Job: hold a spring-loaded swivel castor under a front corner of a pallet carrier, so that the vehicle can't tip when a load sits at its edge.

Take the swivel axis as datum. The castor's top plate bears upward at 140 mm above the floor. It is 105 mm across the vehicle, 85 mm along it and 5 mm thick, with holes for M8 screws at ±40 mm across and ±30 mm along. The shelf reaches from one steel wall, 125.7 mm inboard of the axis, to another 176.3 mm outboard. Along the vehicle there are 120 mm free each way.

The castor normally pushes up with 450 N. On its stop it can reach 4.4 kN, with the wheel 40 mm to any side of the axis. It must be possible to change the castor from below alone. 40 a year, indoor use.

This is a short bridge between two walls with a load pushing up near its middle, and the castor has to come off from below.

A flat S235 plate does it, 302 mm long, 150 mm wide and 9.53 mm thick, laser-cut and welded to both walls. The worst case is 4.4 kN with the wheel trailing outboard. If the ends merely rested, the moment at the axis would be 426 N m, and 426 N m / 2.27 cm³ = 188 MPa. That is under the 235 MPa yield, and the welded ends lower it further. A 6 mm plate of the same width would reach over 400 MPa.

The four holes are tapped M8 right through. The plate's thickness gives more than one diameter of thread, so no nuts are needed above and the castor changes from below. Since the hole pattern is symmetrical, the same plate turned round fits the other corner.

The part in FreeCAD (millimetres):

```python
"""Castor shelf. It spans from the inboard wall to the outboard one, which lies at +x.

The swivel axis is the z axis, and z = 0 is the shelf's underside, 140 above the floor.
"""

import FreeCAD as App
import Part
from FreeCAD import Vector

SIDES = (1, -1)

T2 = 1.9
T5 = 4.76
T6 = 6.35
T10 = 9.53
HALF = 635  # half the width, over panels and posts
FRAME = HALF - T2
INNER = FRAME - T5
WEB = 320
CASTOR_AT = Vector(452, 205, 0)
CASTOR_HOLES = [Vector(40 * i, 30 * j, 0) for i in SIDES for j in SIDES]
SHELF_W = 150

shelf = Part.makeBox(
    INNER - WEB - T6, SHELF_W, T10,
    Vector(WEB + T6 - CASTOR_AT.x, -SHELF_W / 2, 0),
)
shelf = shelf.cut([Part.makeCylinder(8 / 2, T10 + 2, p - Vector(0, 0, 1)) for p in CASTOR_HOLES])

result = shelf
Part.show(result)
```
